- Ends the upward travel of a lifting screw: it rides on the screw's lower point and meets the underside of a fixed brass nut.
- Datum: the shoulder where the 16 mm thread steps down to the plain point. The point is 11.2 mm across and 15 mm long, with a 5 mm cross hole centred 6.5 mm below the shoulder.
- A 5 x 20 mm spring pin goes through that hole.
- The nut's face is flat, with a thread opening of 16.5 mm.
- It travels inside a tube of 22.4 mm bore and mustn't touch it.
- Load: up to 8 kN along the axis when somebody cranks hard against the stop.
- Fitted after the nut is on the screw. Greased, enclosed.
- Quantity: 10,000 a year.

A plain ring with its bore along the pressing axis suits pressed and sintered steel, and needs only the cross hole drilled afterwards.

The outside is 20 mm, which leaves 1.2 mm to the tube all round and matches the length of the 20 mm pin. Against the nut it has a ring from 16.5 to 20 mm, about 100 mm², so 8 kN presses with 80 MPa. The 11.4 mm bore slips over the point by hand.

The thrust passes from the disc into the pin. On each side the pin lies in 4.3 mm of disc, 43 mm² in all, which makes about 186 MPa. A thickness of 13 mm puts the hole at mid-height with 4 mm of metal above and below it, so the disc can go on either way up.

The model, in CadQuery:

```python
"""Stop disc."""

import cadquery as cq

STOP_D = 20
STOP_BORE = 11.4
STOP_T = 13
STOP_PIN_D = 5


def ring(bore, outside, width):
    return cq.Workplane("XY").circle(outside / 2).circle(bore / 2).extrude(width)


pin_hole = (
    cq.Workplane("YZ", origin=(0, 0, STOP_T / 2))
    .circle(STOP_PIN_D / 2)
    .extrude(STOP_D, both=True)
)

result = ring(STOP_BORE, STOP_D, STOP_T).cut(pin_hole)
```
